Design the screw that opens and closes a scissor-type beam clamp. Positions are from the clamp's centre line.

- Two swivelling nuts, 32 mm across, move in mirror image between 35 and 121 mm. Both are M16 × 2: left hand on the handle's side, right hand on the far side.
- The nuts are already captive in the jaws when the screw goes in. The jaws then swing until the nuts' centres are 286 mm apart.
- The handle's sleeve has a 13 mm bore and starts at 137 mm. A 6 mm cross pin, 16 mm from that end, joins it to the screw.
- Torque 23 N m. Compression 24 kN if the clamp is loaded loose, with the nuts at 111 mm.
- The fitter must be able to centre the screw by eye.
- Wet, greased, 3,000 a year.

Getting the screw into captive nuts shapes this piece. Its drive end is 12.85 mm in diameter and 32 mm long, so it passes through the M16 core hole and then fits the sleeve's bore.

With the nuts 286 mm apart there are 254 mm between their faces. The 16 mm body is 264 mm long: it runs 10 mm, five turns, into the near nut, and then the far end can start. Hence 137 mm on the handle's side and 127 mm on the far side. The price is that the far nut is only partly filled at full opening.

I turn it from C45 and zinc plate it. At 24 kN the thread root sees 166 MPa; buckling over the 222 mm between nuts is the weaker point and needs a test.

Both threads run out into a plain middle, where a 3 mm cross hole marks the centre. A 6 mm hole takes the drive pin. The thread ends are chamfered 1.5 mm.

CAD program (FreeCAD, mm):

```python
"""Spindle. Right-hand thread toward -z, left-hand thread and drive end toward +z."""

import FreeCAD as App
import Part
from FreeCAD import Vector

EDGE = 0.5
THREAD_D = 16
NEAR_END = 137
FAR_END = 127  # short enough to be started in the captive nuts; flush with the far nut's outer face when the nuts are at 111
MIDDLE_HOLE = 3  # the mark by which the fitter sets the spindle on the clamp's centre line
THREAD_CHAMFER = 1.5
DRIVE_D, DRIVE_L = 12.85, 32  # passes through the nut's core hole
CROSS_PIN_AT = 16  # from the sleeve's inner end
CROSS_PIN_D = 6

thread = Part.makeCylinder(THREAD_D / 2, FAR_END + NEAR_END, Vector(0, 0, -FAR_END))
rims = [e for e in thread.Edges if isinstance(e.Curve, Part.Circle)]
thread = thread.makeChamfer(THREAD_CHAMFER, rims)

drive = Part.makeCylinder(DRIVE_D / 2, DRIVE_L, Vector(0, 0, NEAR_END))
top_rim = [e for e in drive.Edges if e.BoundBox.ZMin > NEAR_END + DRIVE_L / 2]
drive = drive.makeChamfer(EDGE, top_rim)

spindle = thread.fuse(drive)

# each hole is drilled from both sides to the axis
cross_holes = [
    Part.makeCylinder(d / 2, THREAD_D, Vector(0, 0, z), Vector(side, 0, 0))
    for d, z in ((MIDDLE_HOLE, 0), (CROSS_PIN_D, NEAR_END + CROSS_PIN_AT))
    for side in (1, -1)
]

result = spindle.cut(cross_holes)
Part.show(result)
```
